Where two links of a robot arm join, a split plastic ring bridges the spanner gap. This piece covers the ring and keeps dust and splashes out.

- Datum: the end face of one link, Ø101 inside and Ø107 outside.
- The ring's outside is Ø104.8 up to 7.0 mm from the datum. Its Ø107 collar follows, up to 7.95 mm.
- The ring is 1.1 mm thick, with one slit at least 1.5 mm wide along its whole length.
- Pull the ring shut, seal on the datum face and press the collar away from it.
- Ring and piece must not creep round on each other.
- Beyond 8.0 mm lies a part that may turn; do not touch it.
- Fitters slide the piece aside over Ø107, by hand, to reach the screws.
- It may stand 1 mm proud of Ø107.
- IP54, 0 to 50 °C, oily hands.
- 2,400 a year.

The piece must grip, seal and still come aside by hand, so it is an endless band of soft NBR, 50 Shore A, compression moulded.

Its bore is moulded at Ø103.8. On the Ø104.8 ring it is stretched by 1 mm, about 1%, which draws the ring shut. Sliding it over Ø107 takes 3%, easy by hand.

The wall is 1.6 mm, so the fitted band stands about 0.5 mm proud. At the datum end it tapers to a lip 0.4 mm thick, moulded 0.25 mm too long; that length is pressed against the face and seals. The other end is square and bears on the collar at 7 mm.

A key 1.5 mm wide reaches 0.5 mm inside the bore and lies in the ring's slit, so the two cannot creep. It ends at 7.8 mm, short of the part that turns.

The part in CadQuery (millimetres):

```python
"""Sealing band 107."""

import cadquery as cq

LIP_GAP = 0.2

# Origin on the port's face, z out of the port, x to the locating screw.
d = 107
gap = 7  # from the port's face to the far side of the spanner gap
band = 1.1  # thickness of the sliding ring; the band's wall is thicker by half of BAND_STRETCH

RING_SLIT = 1.5
RING_REBATE = 1  # beyond the spanner gap, for the sliding ring's collar
BAND_STRETCH = 1  # on the diameter; a band of class M1 is moulded within 0.4
BAND_LIP = (0.4, 0.75, 0.25)  # on the port's face: thick, long, pressed in by


def make_band(d, wide, ring):
    """Rubber of 50 Shore A, drawn as moulded. It draws the sliding ring onto its seats, seals on the port's face and keeps the ring's collar
    against the face beyond the gap; it touches nothing that turns against it."""
    (thick, long, squeeze), r = BAND_LIP, d / 2
    bore = r - ring - BAND_STRETCH / 2
    band = (
        cq.Workplane("XZ")
        .polyline([(bore, -squeeze), (bore + thick, -squeeze), (r, long), (r, wide), (bore, wide)])
        .close()
        .revolve(360, (0, 0, 0), (0, 1, 0))
    )
    # a key fills the ring's slit and carries the ring round
    key = (
        cq.Workplane("XY", origin=(0.1 - r, 0, 2 * long))
        .box(2 * ring - 0.2, RING_SLIT, wide + RING_REBATE - LIP_GAP - 2 * long, centered=(False, True, False))
    )
    return band.union(key)


result = make_band(d, gap, band)
```
